A hollow tool flange turns in one crossed roller bearing, and something has to clamp the bearing's inner ring onto it from behind. That is your part.

Take the rear face of the inner ring as datum. The ring is 50 mm in the bore and about 63 mm across at that face. Behind it the flange reaches 6 mm further. The first 0.5 mm is a thread relief, and the other 5.5 mm carry an M48 × 1 male thread. Round the thread the wrist body, which stands still, has a 59 mm bore, while your part turns with the flange at up to 100 rpm. Cables run through the flange's 42 mm hole and must stay free.

The load on the tool tilts the flange with 10 N m. The part must be tightened from behind with a hand tool, down in that bore. The bore is open to the rear, so some dust gets in. 1,200 a year.

With a fine thread on the flange and a narrow bore round it, a plain ring nut is the natural answer. It is turned from C45 and blackened.

The outside is 58 mm, which leaves 0.5 mm to the standing bore and still bears on the inner ring from about 51 to 57 mm. The nut is 6 mm long and uses the whole thread. The load is light: 10 N m across 48 mm is about 210 N a side.

There is no room outside for flats or a hook spanner, so the nut is turned from its rear face. Two 2.5 mm holes on a 53 mm circle take a pin spanner. They lie in the middle of the 5 mm of metal between thread and outside, with about 1.2 mm left on each side. They go right through.

The flange starts, stops and turns back all day, and a plain nut could work loose on it. So the nut goes on with threadlocker, on degreased threads.

CAD program (FreeCAD, mm):

```python
"""J6 ring nut."""

import math
import FreeCAD as App
import Part
from FreeCAD import Vector


def ring(circle, count, start=0, centre=(0, 0)):
    return [polar(circle / 2, start + 360 * k / count, centre) for k in range(count)]


def polar(radius, angle, centre=(0, 0)):
    return centre[0] + radius * math.cos(math.radians(angle)), centre[1] + radius * math.sin(math.radians(angle))


d, start, end, edge = 58, -6, 0, 0.4
NUT_THREAD = 48
J6_NUT_HOLES, hole_d = ring(53, 2), 2.5  # for a pin spanner

height = end - start
nut = Part.makeCylinder(d / 2, height, Vector(0, 0, start))
nut = nut.makeChamfer(edge, [e for e in nut.Edges if isinstance(e.Curve, Part.Circle)])

cuts = [Part.makeCylinder(NUT_THREAD / 2, height + 2, Vector(0, 0, start - 1))]
for x, y in J6_NUT_HOLES:
    cuts.append(Part.makeCylinder(hole_d / 2, height + 2, Vector(x, y, start - 1)))

result = nut.cut(cuts)
Part.show(result)
```
